A vertical slide finds its home position when something on it interrupts a slotted light sensor. This part does the interrupting.

Measure from the slide's top edge. Beside the sensor, its flat side face ends 4 mm lower.
- Two M3 threads in that face, 8 mm below the edge and 9 mm apart.
- The slot's middle lies 1 mm from the second thread, towards the first, and its mid-plane is 0.6 mm outside the face. The slot is 5 mm wide, and its arms are 6 mm long.
- At home the slot's mouth is 5 mm above the edge and its floor 15.5 mm above. The sensor switches once it is entered 2 mm deep.
- The slide may run 7.4 mm past home into a buffer. Nothing may hit the sensor.
- 500 a year, for dry indoor use.

The slot's mid-plane lies 0.6 mm off the face, so a flat sheet 1.2 mm thick, screwed to that face, runs exactly in the middle with 1.9 mm free on each side. No bend is needed. It is laser-cut from DC01 steel, tumbled and zinc-plated.

A foot of 19 x 13 mm takes the two M3 screws in 3.4 mm holes. From it a tongue 6 mm wide, as long as the sensor's arms, rises 7 mm above the slide's edge.

That height meets both limits. At home the tongue is 7 − 5 = 2 mm into the slot, enough to switch. At the end of the buffer it is 9.4 mm in, and the slot is 10.5 mm deep, so 1.1 mm remains.

CAD program (build123d, mm):

```python
"""Z flag, drawn lying flat: x runs across the slide's side face and y up it, with the slide's top edge at y = 24; z = 0 is the flag's seat on that face."""

import math
from build123d import *

CLEAR = {3: 3.4, 4: 4.5, 5: 5.5, 6: 6.6}
SHEET = 1.2
Z_CARRIAGE_W = 57
Z_CARRIAGE_H = 48
Z_SENSOR_AT = (-(Z_CARRIAGE_W + SHEET) / 2, 14)
Z_FLAG_SCREWS = [(6, 16), (15, 16)]
Z_FLAG_L = 7
CUT = Mode.SUBTRACT
FLIP = Rot(180, 0, 0)
ACROSS = {"x": Plane.YZ, "y": Plane.XZ, "z": Plane.XY}
WAYS = {"+x": (1, 0, 0), "-x": (-1, 0, 0), "+y": (0, 1, 0), "-y": (0, -1, 0), "+z": (0, 0, 1), "-z": (0, 0, -1)}


def outline(points):
    """A face through corners (a, b) or (a, b, radius)."""
    ends = []
    for before, corner, after in zip(points[-1:] + points[:-1], points, points[1:] + points[:1]):
        p = Vector(*corner[:2])
        if len(corner) < 3 or not corner[2]:
            ends.append((p, None, p))
            continue
        a, b = (Vector(*before[:2]) - p).normalized(), (Vector(*after[:2]) - p).normalized()
        half = math.acos(a.dot(b)) / 2
        leg = corner[2] / math.tan(half)
        ends.append((p + a * leg, p + (a + b).normalized() * (corner[2] / math.sin(half) - corner[2]), p + b * leg))
    edges = []
    for (start, middle, end), following in zip(ends, ends[1:] + ends[:1]):
        if middle is not None:
            edges.append(Edge.make_three_point_arc(start, middle, end))
        if (following[0] - end).length > 1e-6:
            edges.append(Edge.make_line(end, following[0]))
    return Face(Wire(edges))


def rect(a0, a1, b0, b1, r=0):
    return [(a0, b0, r), (a1, b0, r), (a1, b1, r), (a0, b1, r)]


def prism(points, start, end, axis="z", mode=Mode.ADD, at=Location()):
    """Extrudes an outline along an axis. Its corners are (y, z), (x, z) or (x, y)."""
    way = Vector(WAYS["+" + axis])
    sketch = at * Pos(way * start) * ACROSS[axis].location * outline(points)
    extrude(sketch, end - start, dir=(at * Pos(way)).position - at.position, mode=mode)


def turned(profile, places=(Location(),), mode=Mode.ADD):
    """Revolves corners (radius, z) about the z axis of each place."""
    body = Solid.revolve(Plane.XZ * outline(profile), 360, Axis.Z)
    add([place * body for place in places], mode=mode)


def rod(d, z0, z1, places=(Location(),), mode=Mode.ADD):
    turned(rect(0, d / 2, z0, z1), places, mode)


def spots(points, z=0, frame=Location(), under=False):
    """Places at height z of a frame, facing up or down."""
    return [frame * Pos(x, y, z) * (FLIP if under else Location()) for x, y in points]


def drilled(places, d, depth):
    rod(d, -depth, 0, places, CUT)


top, y = Z_CARRIAGE_H / 2, Z_SENSOR_AT[1]
with BuildPart() as part:
    prism([(1, top - 13, 1), (20, top - 13, 1), (20, top, 1), (y + 3, top), (y + 3, top + Z_FLAG_L), (y - 3, top + Z_FLAG_L), (y - 3, top), (1, top, 1)], -SHEET, 0)
    drilled(spots(Z_FLAG_SCREWS), CLEAR[3], SHEET)

result = part.part
```
